Please design the running surface for a robot mower's drive wheel. It has to pull on wet turf, and turn on the spot without coming off its rim.

The rim is glass-filled polypropylene, 35 mm wide and about 178 across, with a bead round it that rises to 180.6, centred 16.5 mm from the wheel's inner face. The axle must stand 103 mm above the ground. Nothing may reach further than 105 mm from the axle, because the bumper's end comes that close when pushed in.

Each wheel carries 29 N and pushes with 24 N in steady work, 58 N at the motor's peak. Expect sun, rain, mud and stones. Yearly need: 80,000.

Grip on turf comes from edges that sink in, so the tread has two rows of 24 lugs, standing 10 mm over a band of 93 mm radius and ending at 103. The rows are half a pitch apart: a fresh lug bites every 13.5 mm of travel, and the wheel runs more evenly. Each lug tapers from about 6 mm at its foot to 2.6 or less at its tip, which sheds mud. It also narrows by about 1° a side toward the wheel's face, which lets it leave the mould.

I use TPE moulded straight onto the rim, since it can bond to polypropylene and needs no glue. The peak push of 58 N over 19,500 mm² of rim is only 0.003 MPa of shear. Sideways scrub is the harder case, and there the rim's bead locks into the band.

The tool parts at the middle of the bead, between the rows, so each half draws its own lugs without slides.

The part in CadQuery (millimetres):

```python
"""Tread, drawn with the axle upright as z; the wheel's inner face lies at z = 0, its outer face up."""

import cadquery as cq

WHEEL_R = 103
WHEEL_WIDTH = 35
RIM_R = 89
TREAD_R = 93
LUGS = 24
WEB_Z = 15


def rim_profile():
    mid = WEB_Z + 1.5
    return [(RIM_R - 0.3, 0), (RIM_R, mid - 2.5), (RIM_R + 1.3, mid - 1), (RIM_R + 1.3, mid + 1), (RIM_R, mid + 2.5), (RIM_R - 0.3, WHEEL_WIDTH)]


def make_tread():
    mid = WEB_Z + 1.5

    def section(tip, foot, land):
        return [(TREAD_R - 1.5, -foot), (tip, -land), (tip, land), (TREAD_R - 1.5, foot)]

    def lugs(end, start_angle):
        lug = (
            cq.Workplane("XY", origin=(0, 0, mid))
            .polyline(section(WHEEL_R, 3.4, 1.3)).close()
            .workplane(offset=end - mid)
            .polyline(section(WHEEL_R - 0.2, 3, 1)).close()
            .loft(ruled=True)
            .val()
        )
        return cq.Workplane("XY").polarArray(0, start_angle, 360, LUGS).eachpoint(lambda loc: lug.moved(loc))

    tread = (
        cq.Workplane("XZ")
        .polyline([*rim_profile()[::-1], (TREAD_R - 0.8, 0), (TREAD_R, mid), (TREAD_R - 0.8, WHEEL_WIDTH)])
        .close()
        .revolve(360, (0, 0), (0, 1))
    )
    return tread.union(lugs(WHEEL_WIDTH - 0.8, 0)).union(lugs(0.8, 180 / LUGS))


result = make_tread()
```
